In the right fork tip of a robot's forearm, one piece supports both a gear shaft and the wrist that swings round it. From the fork's outer seat, z inward, the fork has an 86 mm bore 6.5 mm deep and six M4 threads on a 93.5 mm circle, one on the belt's centre line. The shaft's bearing, 15 × 35 × 15.9 mm, must be clamped axially; its seal, 20 × 26 × 4, lies inward of it. The gear begins at z = 24. Outside, a pulley with 68 mm rims begins at z = -3 and its belt at -4.5. The wrist's bearing, 70 × 85 × 7, sits from z = 7.5 to 14.5, with its seal, 68 × 82 × 7, next to it. This bearing carries about 500 N at rest. The room is full of grease. Yearly need: 2,000.

Every seat here is round and on one axis, so the housing is turned from 6061 in two chuckings. The wrist seal's lip needs a harder surface than plain aluminium: hard anodising, 40 µm thick, is still to be specified. It belongs on the seal's 68 mm land alone, with all else masked: it would add 0.04 mm to the seat of the wrist's bearing and take as much from the bore of the shaft's, and both are press fits already.

Outside, the steps fall inward: a 102 mm flange 3 mm thick, the 86 mm pilot, a 75 mm shoulder, 70.02 mm for the wrist's bearing and 68 for its seal. The nose ends at z = 22.5, 1.5 mm before the gear.

Inside, the shaft's bearing rests on a shoulder at z = 18.5 and stands 0.2 mm proud of the floor. Three M5 button-head screws with 15 mm washers therefore nip its outer ring first; each washer then tilts until its far edge meets the floor, and the ring still takes over half of the pull. Screws and washers lie in a 72 mm recess, which also clears the pulley's 68 mm rim. Cap heads, 5 mm high, would stand 0.4 mm into the pulley. The flange stays thin because the belt passes 1.5 mm outside it.

The model, in CadQuery:

```python
"""Input housing."""

import math
import cadquery as cq

PLAY = 0.04
TIGHT = 0.02
PITCH = {5: 0.8}
CLEAR = {4: 4.5}

INPUT_SEAT = -66.5
FORK_BOSS_Y = -60
INPUT_FLANGE_D, INPUT_PILOT_D, INPUT_PCD = 102, 86, 93.5
EAR_RIGHT = -59
EAR_BEARING = (70, 85, 7)
EAR_SEAL = (68, 82, 7)
EDGE = 0.4

INPUT_BEARING, INPUT_SEAL, INPUT_FLANGE_T, INPUT_FLOOR, INPUT_NIP = (15, 35, 15.9), (20, 26, 4), 3, 2.8, 0.2
INPUT_SHOULDER = INPUT_FLOOR - INPUT_NIP + INPUT_BEARING[2]
INPUT_NOSE = INPUT_SHOULDER + INPUT_SEAL[2]

flange_r = INPUT_FLANGE_D / 2
pilot_r, pilot_end = (INPUT_PILOT_D - PLAY) / 2, FORK_BOSS_Y - INPUT_SEAT
collar_r, collar_end = 75 / 2, EAR_RIGHT - INPUT_SEAT
journal_r, journal_end = (EAR_BEARING[0] + TIGHT) / 2, 15
nose_r = EAR_SEAL[0] / 2
recess_r = 72 / 2
bearing_r = (INPUT_BEARING[1] - TIGHT) / 2
seal_r = INPUT_SEAL[1] / 2

# The (radius, z) line of outside and inside steps, with free edges chamfered
outside = [
    (flange_r - EDGE, -INPUT_FLANGE_T), (flange_r, -INPUT_FLANGE_T + EDGE),
    (flange_r, -EDGE), (flange_r - EDGE, 0),
    (pilot_r, 0), (pilot_r, pilot_end - EDGE), (pilot_r - EDGE, pilot_end),
    (collar_r, pilot_end), (collar_r, collar_end - EDGE), (collar_r - EDGE, collar_end),
    (journal_r, collar_end), (journal_r, journal_end - EDGE), (journal_r - EDGE, journal_end),
    (nose_r, journal_end), (nose_r, INPUT_NOSE - EDGE), (nose_r - EDGE, INPUT_NOSE),
]
inside = [
    (recess_r + EDGE, -INPUT_FLANGE_T), (recess_r, -INPUT_FLANGE_T + EDGE), (recess_r, INPUT_FLOOR),
    (bearing_r + EDGE, INPUT_FLOOR), (bearing_r, INPUT_FLOOR + EDGE), (bearing_r, INPUT_SHOULDER),
    (seal_r + EDGE, INPUT_SHOULDER), (seal_r, INPUT_SHOULDER + EDGE),
    (seal_r, INPUT_NOSE - EDGE), (seal_r + EDGE, INPUT_NOSE),
]
housing = cq.Workplane("XZ").polyline(outside + inside[::-1]).close().revolve(360, (0, 0), (0, 1))

# screws
screws = (
    cq.Workplane("XY", origin=(0, 0, -INPUT_FLANGE_T))
    .polarArray(INPUT_PCD / 2, 0, 360, 6)
    .circle(CLEAR[4] / 2)
    .extrude(INPUT_FLANGE_T)
)

# screws that clamp the bearing
m, depth = 5, 10
core = (m - PITCH[m]) / 2
deep = depth + 2 * PITCH[m]
tapped = (
    cq.Workplane("XZ")
    .polyline([
        (0, 0), (m / 2, 0), (m / 2, depth), (core, depth), (core, deep),
        (0, deep + core * math.tan(math.radians(20))),
    ])
    .close()
    .revolve(360, (0, 0), (0, 1))
    .val()
)
keep_screws = (
    cq.Workplane("XY", origin=(0, 0, INPUT_FLOOR))
    .polarArray(46 / 2, 0, 360, 3)
    .eachpoint(lambda loc: tapped.moved(loc))
)

result = housing.cut(screws).cut(keep_screws)
```
